An upright power strip for server racks is closed from behind by this part, which also hangs the whole strip on the rack. Take z up from the lower end and x from the centreline.

- The channel it closes is 1244.6 mm long and 53.0 mm wide outside. Its side flanges reach 18 mm behind the face, its end walls 42.5 mm.
- Whole case: at most 50 mm deep and 60 mm wide.
- M3 countersunk screws with 5.5 mm heads enter from each side: 12 mm behind the face at z 381.5, 591 and 961, and 34 mm behind it, 11 mm from each end.
- Two hanging pegs at x 0, z 128.5 and 1061.95, on closed nuts needing 5.4 mm holes. Either may carry 130 N.
- Bracket nuts, same holes: x ±12.7, 19 and 44.4 mm from each end.
- M4 earth stud at x 17, z 280.
- Both parts are coated, 0.06 mm a face.
- Yearly need: 10,000.

The cover is a plain U of 1.2 mm galvanised steel, punched on a turret press, folded twice and powder coated. The channel brings the end walls, so the cover needs no corners, and two long folds are all the brake work.

It is 55.9 mm wide and 53.5 mm inside. That leaves 0.25 mm a side over the channel, where the two facing coats take 0.12 mm. The case comes to 44.5 mm deep. The sides are 38 mm deep and start 6.5 mm behind the face, so they lap 11.5 mm over the flanges and cover the screw line at 12 mm.

The screw holes are countersunk to 5.9 mm, which leaves the heads only 0.2 mm proud. The ten nut holes are 5.4 mm as the closed nuts ask, and the 4 mm hole takes the earth stud. The peg holes lie on the centreline, 933.45 mm apart.

The part in FreeCAD (millimetres):

```python
"""Rear cover."""

import FreeCAD as App
import Part
from FreeCAD import Vector

LENGTH, WIDTH, DEPTH = 1244.6, 55.9, 44.5
SHEET, BEND_R = 1.2, 1.2
CORNER = BEND_R + SHEET
SEAM = 6.5
EAR_Y = 34
FLANGE_SCREWS = [(12, z) for z in (381.5, 591, 961)]  # y, z; the left side mirrors the right
EAR_SCREWS = [(EAR_Y, z) for z in (11, LENGTH - 11)]
SINK_D, SINK_HOLE = 5.9, 4.2
STUD_D = 4
COVER_STUD = (17, 280)
PEGS = [(0, 128.5 + n * 21 * 44.45) for n in (0, 1)]  # 21 rack units apart
BRACKET_HOLES = [(x, z) for e in (19, 44.4) for z in (e, LENGTH - e) for x in (-12.7, 12.7)]  # for rack brackets
BLIND_HOLE = 5.4


def block(width, depth, radius):
    """Bar standing on the seam, with its two far edges rounded."""
    bar = Part.makeBox(width, depth, LENGTH, Vector(-width / 2, SEAM, 0))
    far_edges = [
        e for e in bar.Edges
        if e.BoundBox.ZLength > LENGTH / 2 and e.BoundBox.YMin > SEAM + depth / 2
    ]
    return bar.makeFillet(radius, far_edges)


cover = block(WIDTH, DEPTH - SEAM, CORNER).cut(
    block(WIDTH - 2 * SHEET, DEPTH - SEAM - SHEET, BEND_R)
)

holes = []
for side in (1, -1):
    inward = Vector(-side, 0, 0)
    for y, z in FLANGE_SCREWS + EAR_SCREWS:
        pos = Vector(side * WIDTH / 2, y, z)
        holes.append(Part.makeCylinder(SINK_HOLE / 2, SHEET, pos, inward))
        holes.append(Part.makeCone(SINK_D / 2, 0, SINK_D / 2, pos, inward))  # 90 degree sink

for diameter, points in ((STUD_D, [COVER_STUD]), (BLIND_HOLE, PEGS + BRACKET_HOLES)):
    for x, z in points:
        holes.append(Part.makeCylinder(diameter / 2, SHEET, Vector(x, DEPTH, z), Vector(0, -1, 0)))

result = cover.cut(holes).removeSplitter()
Part.show(result)
```
